On the rear face of a broom's cross beam, 80 mm high, stand two equal uprights. The middle one carries the broom's vertical pivot, 60 mm behind the upright's centre, by two ears at 70 and 200 mm above the beam's underside. The other holds a shelf for a 4 kg valve at 220 mm. At the pivot, the broom's weight, with jolts, pulls the upper ear and pushes the lower one with about 5 kN fore and aft. When the broom hits a kerb, the swing cylinder adds 12.6 kN sideways, 147 mm above the beam's underside. Sixty uprights a year.

The pivot sits beside the upright, so a kerb twists it as well as bending it: 12.6 kN at 60 mm is 756 N m. A flat bar or channel is weak in twist, so I take closed square tube, 50 x 50 x 6 in S355, which sees at most 33 MPa of shear.

The upper ear is 120 mm above the beam. It takes about 7.5 kN of the sideways push. With its round corners the tube has a section modulus of 11.8 cm3, so that bends it to 76 MPa, and the broom's weight gives about 51 the other way. Each peaks on its own flat side, and together they make some 110 MPa in the round corner between. The welds are worse off than the tube. The post therefore laps the beam's whole 80 mm and is welded at both of the beam's corners, and doesn't just stand on top.

It is sawn square at 220 mm. That length suits the valve shelf as well, so one cut serves both places.

CAD program (build123d, mm):

```python
"""Broom post."""

from build123d import *

PLATE_T = 15
KING_TOP = 500
BEAM_Z = 305
BEAM_H = 80
BEAM_WALL = 6
STUMP_W = 50
STUMP_FOOT = BEAM_Z - BEAM_H / 2  # the posts lap the beam's whole height, and are welded to both its corners


def box_section(w, h, wall):
    with BuildSketch() as shape:
        RectangleRounded(w, h, 2 * wall)
        RectangleRounded(w - 2 * wall, h - 2 * wall, wall, mode=Mode.SUBTRACT)
    return shape.sketch


w = STUMP_W
h = STUMP_W
wall = BEAM_WALL
length = KING_TOP - PLATE_T - STUMP_FOOT

section = box_section(w, h, wall)
with BuildPart() as tube:
    extrude(section, length)

result = tube.part
```
